- Closes the open end of a door frame's upright tube, so that spilled drink and cleaning fluid stay out.
- The tube is stainless steel, 50 x 25 mm outside with a 2 mm wall. Its inner corners have a radius of 1 mm.
- The door swings close above a deck, so nothing may stand out beyond the tube's end.
- No load apart from knocks.
- It stays in place for the door's life.
- Eight per machine, 160 a year.

A plate laid over the end would stand out beyond the tube, so this one sits inside it, flush. The opening is 46 x 21 mm. I make the plate 45.8 x 20.8 mm with 1 mm corners, which leaves 0.1 mm all round in a tube of nominal size, a gap narrow enough to weld shut. It won't drop into every tube: a wall 10% too thick, which is within the usual tolerance, narrows the opening by 0.4 mm to 45.6 x 20.6 mm, and the tube's own weld seam can stand proud inside. So file the seam flat at the tube's end first, and then the plate's edges wherever it is still tight.

It is stainless 304, which suits the fluids and welds to a stainless tube. At 1.9 mm it is about as thick as the tube's 2 mm wall, so both edges melt evenly. A plastic plug would be quicker to fit, but fluid would creep in round it.

The part is a flat laser cut with no bends or holes, and either face may point outward.

The model, in build123d:

```python
"""Stile cap."""

from build123d import *

ROOF_SHEET = 1.9
TUBE = 50
WALL = 2
TUBE_R = 3
DOOR_T = 25


def prism(plane, points, thick, radius=0, mode=Mode.ADD):
    with BuildSketch(plane) as outline:
        Polygon(*points, align=None)
        if radius:
            fillet(outline.vertices(), radius)
    extrude(outline.sketch, thick, dir=plane.z_dir, mode=mode)


def corners(x0, x1, y0, y1):
    return [(x0, y0), (x1, y0), (x1, y1), (x0, y1)]


def slab(x0, x1, y0, y1, z0, z1, radius, mode=Mode.ADD):
    prism(Plane.XY.offset(z0), corners(x0, x1, y0, y1), z1 - z0, radius, mode)


w, d = TUBE / 2 - WALL - 0.1, DOOR_T / 2 - WALL - 0.1
with BuildPart() as cap:
    slab(-w, w, -d, d, 0, ROOF_SHEET, TUBE_R - WALL)

result = cap.part
```
